- Carries loose cables of 3 to 11 mm fore and aft along one side of a robot, between two bridges.
- Datum: the line between two M4 nuts, 457 mm apart, one in each bridge. Each sits in an upright outer face 34 mm wide.
- Between the bridges, cables leave toward the vehicle's middle at any point.
- A tray lies 15.5 mm above the nuts and reaches 10 mm out from the bridges' outer faces.
- Cables are laid in from above with their plugs already on.
- The screws are driven from the outer side, with the duct in place.
- Load: the cables' weight, with vibration from driving.
- Indoor. Cable jackets must not chafe.
- Two per vehicle: 1,200 a year.

Plugs are already on the cables, so the duct must be open on top. It is a bent channel of 1.52 mm 5052 sheet, which bends without cracking and needs no paint. It is 491 mm long, to cover both bridges, and 38 mm wide.

The back is 24 mm high at the bridges, centred on the nuts, and stays 3.5 mm under the tray. Between the bridges it is cut down to 12 mm over a length of 410 mm, with rounded corners, and cables branch off over that edge. The outer lip is 18 mm high and keeps the rest in.

Bare 1.52 mm sheet at the cut edge and the floor's two ends would chafe the jackets as the robot drives. So before cables are laid in, rubber edge strip for 1.5 mm sheet is pressed onto the whole cut and both ends of the floor, half a metre to a duct. It grips no deeper than 6 mm, as the cut ends 6.5 mm from each bridge, and its legs are nicked at the rounded corners so that it follows them. With 2 mm of strip on the edge, 13.5 mm stays free under the tray, enough for the 11 mm cable but not for a plug thicker than that gap, so cables that branch off are laid in before the tray goes on.

That lip would stand in the screwdriver's way, so it has a 12 mm wide notch opposite each screw.

CAD program (build123d, mm):

```python
"""Cable duct. Its back lies on y = 0, with the trough toward +y, the vehicle's outer side. z = 0 is the ground: the line between the nuts lies at z = 148, with its middle at x = 0."""

from build123d import *

T_COVER = 1.52
CLEAR = {3: 3.4, 4: 4.5, 5: 5.5, 6: 6.6, 8: 9}
BRIDGE_X = {1: 240, -1: -217}  # middles of the front (1) and rear (-1) bridge along the vehicle; only their distance counts here
BRIDGE_W = 34
BRIDGE_SPAN = BRIDGE_X[1] - BRIDGE_X[-1]
DUCT_Z, DUCT_W, DUCT_H, DUCT_LIP, DUCT_EDGE, DUCT_OPEN, DUCT_SCREW_Z = 136, 38, 24, 18, 12, 410, 148


def bent(points, t, r=None):
    """Section of a bent sheet along its middle line, with inner radius r."""
    with BuildSketch() as section:
        with BuildLine():
            FilletPolyline(*points, radius=(r or t) + t / 2)
        trace(line_width=t)
    return section.sketch


m = T_COVER / 2
section = bent([(m, DUCT_Z + DUCT_H), (m, DUCT_Z + m), (DUCT_W - m, DUCT_Z + m), (DUCT_W - m, DUCT_Z + DUCT_LIP)], T_COVER)
with BuildPart() as duct:
    with BuildSketch(Plane.YZ):
        add(section)
    extrude(amount=(BRIDGE_SPAN + BRIDGE_W) / 2, both=True)
    with BuildSketch(Plane.XZ):
        with GridLocations(BRIDGE_SPAN, 0, 2, 1), Locations((0, DUCT_SCREW_Z)):
            Circle(CLEAR[4] / 2)
        with Locations((0, DUCT_Z + DUCT_H)):
            RectangleRounded(DUCT_OPEN, 2 * (DUCT_H - DUCT_EDGE), 6)  # cables branch off over this edge; rubber strip covers it and the floor's ends
    extrude(amount=-T_COVER, mode=Mode.SUBTRACT)
    with BuildSketch(Plane.XZ.offset(-DUCT_W)):
        with GridLocations(BRIDGE_SPAN, 0, 2, 1), Locations((0, DUCT_Z + DUCT_LIP)):
            RectangleRounded(12, 20, 4)  # for the driver
    extrude(amount=T_COVER, mode=Mode.SUBTRACT)

result = duct.part
```
